Design the sliding seal for a pipette's piston. The piston is polished steel, Ø1 mm with a Ø0.6 point, and strokes 17 mm in steps of 0.0125 mm. It must not stick and slip, and drag must stay under 0.6 N.

The seal stands on a ledge in a tube; heights are from that ledge. The ledge has a Ø1.9 air hole. The tube's bore is Ø3.7 up to 2.1 mm, then widens to Ø4.7 at 3.2. An FKM O-ring, 2 mm inside with a 1 mm cord, is available to close the outer path.

A retainer presses down on the seal at 2.9 with 1.6 to 2.5 N. It must also draw the seal out for cleaning. For that it has a side-entry slot, 2.25 wide up to 3.9 and 3.05 wide from there to 5.2.

Sample vapour, ethanol and 20 minutes at 121 °C all reach it. We use 20,000 a year.

Rubber running on the piston would stick and slip at steps this small. Here PTFE slides and the O-ring stands still behind it.

Only a land 0.5 mm long touches the piston, bored to 0.99, so 0.01 tight. The rest of the bore is relieved to Ø1.1. Drag is estimated at 0.4 N dry, to be tested.

The O-ring's groove is 1.3 mm wide with a Ø2.1 root. In the Ø3.7 bore the cord is squeezed from 1 to 0.8 mm, or 20%. That closes the outer path, and because the land lies at the middle of the groove, the squeeze also holds it on the piston. Two Ø3.5 flanges flank the groove; the retainer presses on the upper one.

A Ø2.9 head on a Ø2.1 neck fits the retainer's slot, so the seal comes out with it. The mouth is countersunk to Ø2.2 to catch the piston's point.

The part is turned from rod, and the land is reamed last.

CAD program (build123d, mm):

```python
"""Seal gasket. A rod seal whose land is reamed 0.01 tight on the piston; the O-ring, squeezed 20% in its groove, keeps it so. The retainer holds it by its head."""

from build123d import *

UP = (Align.CENTER, Align.CENTER, Align.MIN)
DOWN = (Align.CENTER, Align.CENTER, Align.MAX)
GASKET_D, GASKET_H, GASKET_FLANGE_D, GASKET_FLANGE_T, GASKET_BORE = 2.1, 5, 3.5, 0.8, 0.99
GLAND_W, GASKET_HEAD_D, GASKET_HEAD_T = 1.3, 2.9, 1
RELIEF_D, LAND_Z, LAND_H, MOUTH_D = 1.1, 1.2, 0.5, 2.2  # the short land drags by 0.4 N dry, and less when greased


def turned(*outline):
    """An outline of (radius, z), revolved about Z."""
    with BuildPart() as part:
        with BuildSketch(Plane.XZ):
            with BuildLine():
                Polyline(*outline, close=True)
            make_face()
        revolve(axis=Axis.Z)
    return part.part


bore, relief, step = GASKET_BORE / 2, RELIEF_D / 2, 0.3 * (RELIEF_D - GASKET_BORE)
with BuildPart() as gasket:
    Cylinder(GASKET_D / 2, GASKET_H, align=UP)
    with Locations((0, 0, 0), (0, 0, GASKET_FLANGE_T + GLAND_W)):
        Cylinder(GASKET_FLANGE_D / 2, GASKET_FLANGE_T, align=UP)
    with Locations((0, 0, GASKET_H)):
        Cylinder(GASKET_HEAD_D / 2, GASKET_HEAD_T, align=DOWN)
    land = [(relief, LAND_Z - step), (bore, LAND_Z), (bore, LAND_Z + LAND_H), (relief, LAND_Z + LAND_H + step)]
    add(turned((0, 0), (relief, 0), *land, (relief, GASKET_H + relief - MOUTH_D / 2), (MOUTH_D / 2, GASKET_H), (0, GASKET_H)), mode=Mode.SUBTRACT)

result = gasket.part
```
